Cover the crank of a stem cutter on a picking robot, so that leaves and fingers stay out.

- Datum: the middle between two M3 inserts, 32 mm apart, in the flat top of the cutter's frame. The frame is 46 mm wide. Ahead of the cover it steps up: to 10 mm above that face from 50 mm forward, and to 12.5 mm from 54 mm.
- A servo 20 mm wide rises 8.5 mm above that face, from 2 to 42 mm forward. Its ears, 18 mm wide, begin 5.5 mm behind the datum; its lead leaves there too.
- The crank's axis is 32 mm forward. Its pin swings 60 degrees each way at 14 mm radius and reaches 18.5 mm up.
- The pin drives a 9 mm wide lever, 14.5 to 16.5 mm up, which leaves forward and swings 13 degrees each way.
- Room: 9 mm behind the datum, 50 mm forward, 55 mm up. Over the frame's step it is free to 80 mm forward, but for the lever and a fixed blade 28 mm wide, which reaches 14.5 mm up.
- Outdoors; ten a year, without a mould.

Ten boxes a year with a pocket, a lead channel and deep screw holes point to laser-sintered PA12: it needs no mould, and the shape comes out in one piece.

- The cover is 46 mm wide like its frame, 68 mm long and 27 mm high.
- The pocket is 42 mm wide. Crank and lever sweep about 16.5 mm to each side, so 4.5 mm stays free. Its ceiling, 24 mm up, clears the pin by 5.5 mm.
- The front is open low down, because the lever must swing out there. A cover that ends 44 mm forward keeps out neither leaves nor fingers: the 3 mm pin swings out to 47.5 mm and the crank's end to 50 mm, and the mouth over the frame's step is 42 mm wide and at least 11.5 mm high. So the roof reaches 62 mm forward. The sides reach as far from 13 mm up, over the frame's step, and 49.5 mm forward below that. A lip 1.5 mm thick hangs from the roof's front edge down to 17.5 mm up. The lip clears the lever by 1 mm, and leaves a slot 5 mm high over the frame. An adult's fingertip can enter that, but the crank's end stays 12 mm behind the lip's face, and ISO 13857 asks for 10 mm. A leaf may still slip in flat, so the cover must be tried among leaves. The roof lies over the fixed blade's screws, so the cover comes off before the blades do.
- A channel 22 mm wide runs along the underside for the servo's ears and lead.
- Behind the pocket is a solid foot 11 mm thick. Its two screws are sunk deep, which leaves 8 mm under their heads, so short M3 × 16 screws do.

CAD program (CadQuery, mm):

```python
"""Cutter cover. Up is +y and forward is +z; the datum between the inserts lies at (0, 45, 62)."""

import cadquery as cq

CLEAR = {2: 2.4, 2.5: 2.9, 3: 3.4, 4: 4.5, 5: 5.5, 6: 6.6, 8: 9, 10: 11, 12: 13.5, 16: 17.5, 20: 22}  # ISO 273 medium
SERVO = (20, 27, 40)
SERVO_EARS = 45
BLADE_Y = 57.5
CUTTER_W, CUTTER_Z, CUTTER_TOP = 46, (56, 124), 72
COVER_STEP = (58, 111.5)  # the sides stay above this y ahead of this z, clear of the frame's step
COVER_LIP = (1.5, 62.5)  # its thickness, and the y of its lower edge, 1 over the lever


def block(x, y, z):
    """A box between two values on each axis."""
    return cq.Workplane("XY", origin=(x[0], y[0], z[0])).box(x[1] - x[0], y[1] - y[0], z[1] - z[0], centered=False)


def both(size):
    return -size / 2, size / 2


cover = (
    block(both(CUTTER_W), (SERVO_EARS, CUTTER_TOP), CUTTER_Z)
    .edges("|Z and >Y")
    .fillet(4)
    .cut(block(both(CUTTER_W), (SERVO_EARS, COVER_STEP[0]), (COVER_STEP[1], CUTTER_Z[1])))  # over the frame's step
    .cut(block(both(CUTTER_W - 4), (SERVO_EARS, CUTTER_TOP - 3), (CUTTER_Z[0] + 11, CUTTER_Z[1] - COVER_LIP[0])))
    .cut(block(both(CUTTER_W - 4), (SERVO_EARS, COVER_LIP[1]), (CUTTER_Z[0] + 11, CUTTER_Z[1])))  # the lever swings out under the lip
    .cut(block(both(SERVO[0] + 2), (SERVO_EARS, BLADE_Y), CUTTER_Z))  # over the servo's ear and lead
    .copyWorkplane(cq.Workplane("ZX", origin=(0, CUTTER_TOP, CUTTER_Z[0] + 6)))
    .pushPoints([(0, x) for x in both(32)])
    .cboreHole(CLEAR[3], 6.4, CUTTER_TOP - SERVO_EARS - 8)
)

result = cover
```
